In an arm actuator the drive board is pushed in blind, and its two sockets must find the motor's two plugs. Something has to hold those plugs in place on the brake's face.

Datum: the board's underside, z = 0, on the actuator's axis. The brake's face is at z = 17; its turning disc is 32 mm across. The plugs stand from z = 6.3 to 11.3, centred 16.8 mm from the axis. They measure 12.4 x 4.4 and 10.4 x 4.4 mm, long side across the radius. The wider one is 90° from the encoder's feet, the other 135° further anticlockwise, seen from +z. Their leads go on into the brake at 18.5 mm radius. An encoder, 25.6 mm across, fills the middle. Its two feet and their screw heads, 5.5 mm wide, reach z = 11.1 at 16.5 mm either side. The surrounding bore is 42 mm; it belongs to the cap that brings the board, and arrives only after the plugs are in place. The cap's dowel enters a hole in the brake's face, 23.2 mm from the axis and 90° anticlockwise from the wider plug. The brake is 51 mm across.

It all runs in oil. Only plugging forces act. Ninety-six a year.

What remains between encoder and bore is a ring about 8 mm wide, with pockets at odd angles. I print it in PA12 powder: it insulates, bears oil and needs no tool for 96 a year.

The ring is 41.4 mm outside and 26.4 mm inside, clear of bore and encoder by 0.3 and 0.4 mm. It reaches from z = 7.5 to the brake's face at 17, where it is glued. A recess 33.2 mm across and 1 mm deep keeps it off the turning disc.

Each plug goes into its pocket from the underside, once its leads are through, and has 0.15 mm of play a side. Powder printing scatters by some 0.2 mm, so a tight pocket is filed until its plug moves freely. The wall is down to 0.5 mm at the wider pocket's outer corners, but carries little there: some 9 N, through the glue, when the cap is drawn off. Behind the plug the pocket is narrower, and a step at each end stops the plug 1.2 mm proud of the ring's underside. The wider plug's twelve pins, at about 2 N each, push with 24 N, which is 5.5 MPa on the steps' 4.4 mm². When the cap is drawn off they pull about as hard, which is 0.2 MPa on the plug's 128 mm² of glue. Above the plugs the pockets open toward the rim. The leads rise there, with the inner part of the ring between them and the encoder. A 7 mm slot across the underside, up to z = 12, passes over the encoder's feet and screws.

Placed by eye and 2° out, a plain ring would carry the plugs 0.6 mm aside, and the sockets could miss them. So two pegs, 2.9 mm thick and 2.5 mm long, set its centre and its angle on the brake. I ask the brake's designer for their holes: 3 mm wide and 3 mm deep, 18.5 mm from the axis, 90° clockwise and 60° anticlockwise from the wider plug, seen from +z, and drilled in one setting with the dowel's. The pegs are not opposite each other, so the ring fits only one way round. A peg printed too thick for its hole is filed evenly all round until it slips in. If the two still bind together, one is filed where it faces toward or away from the other, which keeps the angle true.

With 0.05 mm of play at the pegs and 0.2 mm of print scatter, ring and pockets can lie 0.25 mm aside. The cap's bore leaves 0.3 mm. A plug that also lies at the wrong side of its pocket is 0.4 mm out when its socket comes, and the socket's lead-in must catch that much. I ask the board's designer for sockets that do; with less, they could still miss. Once a plug is caught, its own play takes up 0.15 of the pocket's 0.25 mm, and pins and sockets must give by the other 0.1. For this the glue is a slow one, and the actuator's own cap goes in while it is soft: the sockets draw the plugs into line, and hold them there until it has set. The glue is put in the pocket ahead of the plug, which pushes it away from the pins.

The part in FreeCAD (millimetres):

```python
"""Plug carrier. It lies on the brake's face, holds the motor's two plugs, and keeps their leads from brake disc and encoder. Two pegs place it on the brake. z from the board's underside."""

import math
import FreeCAD as App
import Part
from FreeCAD import Vector

RAM_BOARD_Z = 20
RAM_BRAKE_Z = 37
DRIVE_BOARD_D = 41
BOARD_T = 1.6
SOCKET_R = 16.8
SIGNAL_ANGLE = 135
SOCKET_H = 4.7

RAM_WELL = DRIVE_BOARD_D + 1
PHASE_PLUG = App.Placement(Vector(0, SOCKET_R, 0), App.Rotation())  # on the drive board
SIGNAL_PLUG = App.Placement(Vector(0, 0, 0), App.Rotation(Vector(0, 0, 1), SIGNAL_ANGLE)) * PHASE_PLUG
PLUG_WAYS, PLUG_H = (6, 5), 5  # two rows of so many pins
CARRIER_PEGS = [(18.5 * math.cos(a), 18.5 * math.sin(a)) for a in (0, math.radians(150))]  # not opposite, so that it fits one way round


def make_ring(bore, outside, length):
    """A bearing ring, bush, washer, seal, rotor or pin, standing on z = 0."""
    ring = Part.makeCylinder(outside / 2, length)
    if bore:
        ring = ring.cut(Part.makeCylinder(bore / 2, length))
    return ring


top, foot, plugs = RAM_BRAKE_Z - RAM_BOARD_Z, BOARD_T + SOCKET_H + 1.2, list(zip((PHASE_PLUG, SIGNAL_PLUG), PLUG_WAYS))
carrier = make_ring(26.4, RAM_WELL - 0.6, top - foot).translated(Vector(0, 0, foot))
carrier = carrier.cut(Part.makeCylinder(16.6, 1, Vector(0, 0, top - 1)))
carrier = carrier.cut(Part.makeBox(2 * RAM_WELL, 7, foot + 4.5, Vector(-RAM_WELL, -3.5, 0)))  # over the encoder's feet
for place, ways in plugs:
    pocket = Part.makeBox(2 * (ways + 0.35), 4.7, foot + PLUG_H - 1.2, Vector(-ways - 0.35, -2.35, 0))
    carrier = carrier.cut(pocket.transformed(place.toMatrix()))
for place, ways in plugs:  # for the leads; its narrower ends stop the plugs
    opening = Part.makeBox(2 * (ways - 0.3), 8.35, top, Vector(0.3 - ways, -2.35, foot + PLUG_H - 1.2))
    carrier = carrier.cut(opening.transformed(place.toMatrix()))
pegs = [Part.makeCylinder(1.45, 3.5, Vector(x, y, top - 1)) for x, y in CARRIER_PEGS]  # they stand 2.5 into the brake's face
carrier = carrier.multiFuse(pegs).removeSplitter()

result = carrier
Part.show(result)
```
